Behind the nose of a floor robot, one spring must push the bumper out with about 2 N at rest and no more than 4 N after 4 mm of travel. Measured from the robot's centre and the floor, the bumper's inside is a curve of 161.5 mm radius. The chassis offers three pegs between heights 32.6 and 38.6 mm. Two have their front faces 149.52 mm forward and span 5 to 8 mm either side of the centreline. The third stands on the centreline, 3 mm wide, with its rear face 149.78 mm forward. A sensor covers the space from height 39 up. The spring works indoors among dust and damp, for 50,000 robots a year, and is fitted by hand.

A leaf suits a space only 6 mm high and some 12 mm deep. I blank it from hard 301 strip, 0.3 mm thick and 5 mm wide, and form it in the same tool.

The middle is flat for 18 mm and weaves between the three pegs. They leave 0.26 mm for a 0.3 mm leaf, so it is pinched and needs no screw. From there two arms of 33.5 mm lean forward, 21.3 degrees when free and about 10 behind the bumper. They touch it 42 mm to each side, which pushes it out squarely.

Each arm gives about 0.16 N/mm, so 4 mm of travel adds 2 x 0.16 x 4 = 1.3 N. The 2 N at rest comes from forming the arms further forward than the bumper lets them stand. That makes about 3.3 N at full travel. A leaf formed to its fitted lean of 10.3 degrees would miss this: it would only touch the bumper at rest, and push with 1.3 N at full travel. For 1 N each, the free tips stand 1 / 0.16 = 6.3 mm further forward, so the tool forms the arms to a lean of 21.3 degrees. The bumper's lower strip comes down from above, and the fitter holds the tips back until it has passed them. The bumper then presses them back as it slides on from the front. The bends have a 2 mm inside radius, gentle enough for hard strip.

The part in FreeCAD (millimetres):

```python
"""Bumper spring. A leaf whose two arms push the bumper out.

Drawn free, as the tool forms it; the bumper presses the arms back to a lean of about 10 degrees."""

import math
import FreeCAD as App
import Part
from FreeCAD import Vector

LEAF_X, LEAF_FOOT, LEAF_H, LEAF_T, LEAF_FLAT, LEAF_ARM, LEAF_ANGLE, LEAF_BEND = 149.5, 32.6, 5, 0.3, 9, 33.5, 21.3, 2


def polar(r, angle, centre):
    return centre + Vector(r * math.cos(math.radians(angle)), r * math.sin(math.radians(angle)), 0)


def leaf_tip():
    """Where the bumper spring's left arm ends, on its front face."""
    return polar(LEAF_ARM, 90 - LEAF_ANGLE, polar(LEAF_BEND, 180 - LEAF_ANGLE, centre))


centre, r = Vector(LEAF_X + LEAF_T + LEAF_BEND, LEAF_FLAT, LEAF_FOOT), LEAF_BEND + LEAF_T
angles = (180, 180 - LEAF_ANGLE / 2, 180 - LEAF_ANGLE)
inner = [polar(LEAF_BEND, a, centre) for a in angles]
outer = [polar(r, a, centre) for a in angles]
profile = Part.Wire([
    Part.Arc(*inner).toShape(),
    Part.makePolygon([inner[2], leaf_tip(), polar(LEAF_T, 180 - LEAF_ANGLE, leaf_tip()), outer[2]]),
    Part.Arc(*outer).toShape(),
    Part.makePolygon([outer[0], Vector(LEAF_X, 0, LEAF_FOOT), Vector(LEAF_X + LEAF_T, 0, LEAF_FOOT), inner[0]]),
])
half = Part.Face(profile).extrude(Vector(0, 0, LEAF_H))
leaf = half.fuse(half.mirror(Vector(0, 0, 0), Vector(0, 1, 0))).removeSplitter()

result = leaf
Part.show(result)
```
